- Moves in a balancer's tube, 194 mm bore, which leans with the arm and is taken upright here. It passes the push of two springs to the piston rod below it.
- Datum: the rod's upper end face, with heights upward. The rod is 80 outside with an M68×2 inner thread, 36 deep.
- The springs press from below. Outer: 152 inside, ends at 12. Inner: 119 inside, ends at 6. Both must stay centred. Together they push with up to 14.6 kN.
- Speed to 0.66 m/s. Trapped air must not brake it, and steel must not rub on the tube.
- At the top of its travel the head lies 38 above the datum, or 54 within a 160 mm circle.
- For service, an M12 screw through the head, 72 off the axis, pushes it down.
- 800 a year.

I turn one stepped piece from C45 bar: a threaded stub, spring seats, disc and crown.

The M68×2 stub reaches 28 mm into the rod. At its 65 mm relief, 14.6 kN gives under 5 MPa. Steps of 118 and 151 mm, each 6 high, centre the springs with 1 mm of play.

The disc is 192.8 across and 20 thick, so steel stays 0.6 mm off the tube all round. A groove in its rim takes a 9.7 × 1.5 mm PTFE band, which does the sliding.

Eight 10 mm holes on a 94 circle let air through, just outside the rod. Below the disc the rod leaves 29,560 − 5,030 = 24,530 mm² of the bore, so at full speed air passes them at 0.66 × 24,530 / 628 = 26 m/s, a drag of some 20 N.

The 154 mm crown rises to 45 inside the head's recess and gives the service screw a near face to press on.

The part in CadQuery (millimetres):

```python
"""Piston."""

import cadquery as cq

LEAD_IN = 0.8
TUBE_BORE = 194
PISTON_THREAD = 68
SEAT_STEP = 6
BAND_W = 9.7
BAND_T = 1.5
AIR_WAYS, AIR_WAY_D, AIR_WAY_R = 8, 10, 47  # through the piston: under 50 N of air drag at full speed
OUTER_SEAT_D = 188 - 2 * 18 - 1  # spring outside diameter, wire
INNER_SEAT_D = 147 - 2 * 14 - 1
PISTON_FACE = 2 * SEAT_STEP
BAND_Z = PISTON_FACE + 5

START, TOP = -28, PISTON_FACE + 33
LAND_TOP = PISTON_FACE + 20
thread_r = PISTON_THREAD / 2
relief_r = (PISTON_THREAD - 3) / 2
inner_r = INNER_SEAT_D / 2
outer_r = OUTER_SEAT_D / 2
land_r = (TUBE_BORE - 1.2) / 2
band_r = (TUBE_BORE - 2 * BAND_T - 0.1) / 2
top_r = 154 / 2

# half section: (radius, z)
profile = [
    (0, START),
    # thread and its relief
    (thread_r - LEAD_IN, START),
    (thread_r, START + LEAD_IN),
    (thread_r, -4),
    (relief_r, -4),
    (relief_r, 0),
    # spring seats
    (inner_r - LEAD_IN, 0),
    (inner_r, LEAD_IN),
    (inner_r, SEAT_STEP),
    (outer_r - LEAD_IN, SEAT_STEP),
    (outer_r, SEAT_STEP + LEAD_IN),
    (outer_r, PISTON_FACE),
    # land with the band's groove
    (land_r - LEAD_IN, PISTON_FACE),
    (land_r, PISTON_FACE + LEAD_IN),
    (land_r, BAND_Z),
    (band_r, BAND_Z),
    (band_r, BAND_Z + BAND_W + 0.2),
    (land_r, BAND_Z + BAND_W + 0.2),
    (land_r, LAND_TOP - LEAD_IN),
    (land_r - LEAD_IN, LAND_TOP),
    # top
    (top_r, LAND_TOP),
    (top_r, TOP - LEAD_IN),
    (top_r - LEAD_IN, TOP),
    (0, TOP),
]

result = (
    cq.Workplane("XZ")
    .polyline(profile)
    .close()
    .revolve(360, (0, 0, 0), (0, 1, 0))
    # air ways
    .faces(">Z")
    .workplane(origin=(0, 0, TOP))
    .polarArray(AIR_WAY_R, 180 / AIR_WAYS, 360, AIR_WAYS)
    .hole(AIR_WAY_D)
)
```
